- Job: hold a spindle's bearing seat, its motor and a belt tensioner in one plane.
- Datum: spindle axis; x right, z up, seen from the front.
- Bearing seat: 40 mm spigot, four M4 on a 50 mm circle.
- NEMA 23 motor at x 110, z 0. Idler at x 61, z 37.5, moving 3 mm up or down; its slider and lug screw on below it with M4.
- Floor: top at z −44, M4 screws at x −82, −35, 35 and 148, dowels at x −58 and 110.
- Covers: inner faces at x −89.8 and 166.8, M3 at z −29 and 36. Lid: underside at z 52.8, M3 at x −70, 36 and 142.
- Motor cable: 12 mm grommet at x 150, z −20.
- Worst load: 650 N along the spindle, at its height.
- 200 a year.

Belt drives run true when all their centres are cut in one plate, so spigot bore, motor pilot and idler slot are milled in the same piece of 6061. The plate fills the housing, 256.6 × 96.8 mm, and so also carries the side covers and the lid on its edges.

Thickness follows from those edges. An M4 thread in an 8 mm edge has 2 mm of metal on each side, and the motor's M4 threads are 8 mm deep, of which its screws fill 5.

The 650 N load bends the foot with 650 × 44 = 28.6 N m, only about 10 MPa in the plate. The four foot screws are the tighter point. They sit 4 mm from the edge it tips over, so each takes 28,600 / (4 × 4) = 1.8 kN, and must be tightened to at least 2.5 kN.

In the foot, one dowel has a round hole and the other a slot 6 mm long, both cut in one set-up. A window 34 × 60 mm opens the left side.

CAD program (CadQuery, mm):

```python
"""R bulkhead. Origin on the spindle axis: x right, y down (the brief's -z), z to the rear; the plate's front face is at z = -18."""

import math
import cadquery as cq


def both(a):
    return -a, a


def grid(us, vs):
    return [(u, v) for u in us for v in vs]


def polar(r, angles):
    return [(r * math.cos(math.radians(a)), r * math.sin(math.radians(a))) for a in angles]


PITCH = {3: 0.5, 4: 0.7}  # ISO 261 coarse
TAP_DRILL = {3: 2.5, 4: 3.3}
SHEET = 1.2
LEAD_IN = 0.5
BUSH_HOLE = 12
DOWEL = 4
DOWEL_DEEP = 10
DOWEL_SLOT = (6, 8.5)  # length and depth, for the second dowel of a pair
NEMA23_HOLES, NEMA23_PILOT = grid(both(23.57), both(23.57)), 38.2  # NEMA 23 face
WEB_LOW = -18
LUG_U = 37
IDLER_SLOT = (16.4, 10.4)
TABLE_LOW = 150
TABLE_T = 12
TABLE_TOP = TABLE_LOW + TABLE_T
R_BASE_T = 12
SUPPORT_H = 53
BULKHEAD_DOWELS = (-58, 110)
R_FLOOR, R_FLOOR_T = TABLE_TOP + R_BASE_T + SUPPORT_H, 8
HOUSING_X = (-91, 168)
HOUSING_Z = (226, 333)
SPINDLE_Z = 279
BULKHEAD_T = 8
BULKHEAD_FEET = (-82, -35, 35, 148)
LID_SCREWS = (-70, 36, 142)
R_MOTOR_AT, R_IDLER_AT, R_CABLE_AT = (110, 0), (61, -37.5), (150, 20)  # belt 357; the idler's slot gives 354.5 to 359.8
SEAT_D = 40
SEAT_SCREWS = polar(25, range(45, 360, 90))
R_COVER_SCREWS = (250, 315)


def drilled(workplane, points, profile):
    """Round cutters at the points, from a profile of (radius, depth)."""
    cutter = cq.Workplane("XZ").polyline(profile).close().revolve(360, (0, 0, 0), (0, 1, 0)).val()
    return workplane.pushPoints(points).eachpoint(lambda loc: cutter.moved(loc), True)


def tapped(workplane, points, size, depth):
    """Threaded holes whose tap drill ends in the drill's point."""
    drill, deep = TAP_DRILL[size], depth + 2 * PITCH[size]
    profile = [(0, 0), (size / 2, 0), (size / 2, depth), (drill / 2, depth), (drill / 2, deep), (0, deep + 0.3 * drill)]
    return drilled(workplane, points, profile)


def dowel_holes(workplane, points):
    """Reamed holes with a lead-in."""
    r = DOWEL / 2
    profile = [(0, 0), (r + LEAD_IN, 0), (r, LEAD_IN), (r, DOWEL_DEEP), (0, DOWEL_DEEP + 0.3 * DOWEL)]
    return drilled(workplane, points, profile)


left, right = HOUSING_X[0] + SHEET, HOUSING_X[1] - SHEET
top, foot, mid = SPINDLE_Z - HOUSING_Z[1] + SHEET, SPINDLE_Z - R_FLOOR - R_FLOOR_T, WEB_LOW + BULKHEAD_T / 2

# Plate with the spindle seat and the motor's pilot bore
plate = (
    cq.Workplane("XY", origin=(0, 0, WEB_LOW))
    .moveTo((left + right) / 2, (top + foot) / 2)
    .rect(right - left, foot - top)
    .extrude(BULKHEAD_T)
    .pushPoints([(0, 0)])
    .circle(SEAT_D / 2)
    .cutBlind(BULKHEAD_T)
    .pushPoints([R_MOTOR_AT])
    .circle(NEMA23_PILOT / 2)
    .cutBlind(BULKHEAD_T)
    .faces("<Z")
    .edges("%CIRCLE")
    .chamfer(LEAD_IN)
)

# Window
window = (
    cq.Workplane("XY", origin=(0, 0, WEB_LOW))
    .moveTo(-57, -4)
    .rect(34, 60)
    .extrude(BULKHEAD_T)
    .edges("|Z")
    .fillet(8)
)
plate = plate.cut(window)

# Screw holes, idler slot and cable bush
motor_screws = [(R_MOTOR_AT[0] + u, R_MOTOR_AT[1] + v) for u, v in NEMA23_HOLES]
idler_screws = [(R_IDLER_AT[0] + v, R_IDLER_AT[1] + u) for u, v in grid((10, LUG_U), both(9))]
front = cq.Workplane("XY", origin=(0, 0, WEB_LOW))
plate = (
    plate.cut(front.pushPoints(motor_screws + idler_screws + SEAT_SCREWS).circle(2).extrude(BULKHEAD_T))
    .cut(front.pushPoints([R_IDLER_AT]).slot2D(*IDLER_SLOT, 90).extrude(BULKHEAD_T))
    .cut(front.pushPoints([R_CABLE_AT]).circle(BUSH_HOLE / 2).extrude(BULKHEAD_T))
)

# Foot: screws, a dowel hole, and a slot for the second dowel that sets the angle and leaves their distance free
under = cq.Workplane("XZ", origin=(0, foot, mid))
slot_length, slot_depth = DOWEL_SLOT
slot_x = BULKHEAD_DOWELS[1]
plate = (
    plate.cut(tapped(under, [(x, 0) for x in BULKHEAD_FEET], 4, 10))
    .cut(dowel_holes(under, [(BULKHEAD_DOWELS[0], 0)]))
    .cut(under.pushPoints([(slot_x, 0)]).slot2D(slot_length, DOWEL).extrude(slot_depth))
    .edges(
        cq.selectors.BoxSelector(
            (slot_x - 4, foot - 0.1, mid - 3), (slot_x + 4, foot + 0.1, mid + 3), boundingbox=True
        )
    )
    .chamfer(LEAD_IN)
)

# Lid and cover screws
cover_ys = [SPINDLE_Z - z for z in R_COVER_SCREWS]
plate = (
    plate.cut(tapped(cq.Workplane("ZX", origin=(0, top, mid)), [(0, x) for x in LID_SCREWS], 3, 8))
    .cut(tapped(cq.Workplane("YZ", origin=(left, 0, mid)), [(y, 0) for y in cover_ys], 3, 8))
    .cut(tapped(cq.Workplane("ZY", origin=(right, 0, mid)), [(0, y) for y in cover_ys], 3, 8))
)

result = plate
```
